In a toy robot's pelvis, one leg must go back as the other comes forward. Each leg has an upright lever plate, 2.5 mm thick, that turns up to 12° either way about a common hip axis running left to right. This part ties the two plates together. It turns on an upright post, 4.4 mm in diameter and 3.2 mm high between a shoulder and a 9 mm washer. The middle of the post's height is about 15 mm above the hip axis. The plates' middle planes lie 9.55 mm to either side of the post. Each has an upright slot, 4.0 mm wide, from 12.4 to 18 mm above the hip axis. If a child pushes one foot while the other is held, 78 N acts fore and aft at a slot. It runs dry; the post is ABS and the plates are acetal.

The levers tilt about a level axis while this part turns about an upright one, so its ends must be free to roll in the slots. Balls of 3.8 mm do that with 0.2 mm of play. At 12° of leg swing the part turns asin(15 x tan 12° / 9.55) = 19.5°. The balls then move inward by only 0.55 mm and stay within the plates.

Acetal runs dry on the ABS post. The levers are acetal too, and acetal on acetal wears faster and may squeak. The strokes are short and slow, but wear in the slots should be tested. The part is injection moulded with its parting through the balls. The hub is 8 mm across and 3 mm thick, which leaves 0.2 mm under the washer, and its bore is 4.65 mm.

The arms are oval and taper towards the balls, so the stress stays nearly even along them. At 78 N it peaks at 78 x 3.55 / 4.9 mm³ = 57 MPa. Acetal yields at about 65 MPa, so this abuse case has little margin and should be tested.

CAD program (FreeCAD, mm):

```python
"""Rocker. The origin is the hub's middle, on the post's axis and 15 mm above the hip axis; x runs to the robot's left, z up."""

import FreeCAD as App
import Part
from FreeCAD import Vector

PLAY = 0.25
LEVER_X = 8.3
LEVER_T = 2.5
ROCKER_T = 3
ROCKER_BALL_D = 3.8
ROCKER_PIVOT_D = 4.4
ROCKER_ARM = LEVER_X + LEVER_T / 2


def turned(profile):
    """A profile of (radius, z) revolved about the z axis."""
    points = [Vector(r, 0, z) for r, z in profile]
    face = Part.Face(Part.makePolygon(points + points[:1]))
    return face.revolve(Vector(0, 0, 0), Vector(0, 0, 1), 360)


def pin(d, start, end, lead):
    """A round hole of diameter d from z = start up to z = end; lead flares its start."""
    r = d / 2
    return turned([(0, start), (r + lead, start), (r, start + lead), (r, end), (0, end)])


def ellipse(x, half_width, half_height):
    """An arm's section, across the x axis."""
    curve = Part.Ellipse(Vector(x, half_width, 0), Vector(x, 0, half_height), Vector(x, 0, 0))
    return Part.Wire([curve.toShape()])


hub = Part.makeCylinder(4, ROCKER_T, Vector(0, 0, -ROCKER_T / 2))
pieces = []
for side in (1, -1):
    sections = [ellipse(side * w, half_width, half_height)
                for w, half_width, half_height in ((1.5, 3.5, ROCKER_T / 2 - 0.05), (ROCKER_ARM, 1.2, 1.15))]
    pieces.append(Part.makeLoft(sections, True))
for x in (ROCKER_ARM, -ROCKER_ARM):
    pieces.append(Part.makeSphere(ROCKER_BALL_D / 2, Vector(x, 0, 0), Vector(1, 0, 0)))

rocker = hub.multiFuse(pieces).removeSplitter()
rocker = rocker.cut(pin(ROCKER_PIVOT_D + PLAY, -ROCKER_T / 2, ROCKER_T / 2, lead=0.2)).removeSplitter()

result = rocker
Part.show(result)
```
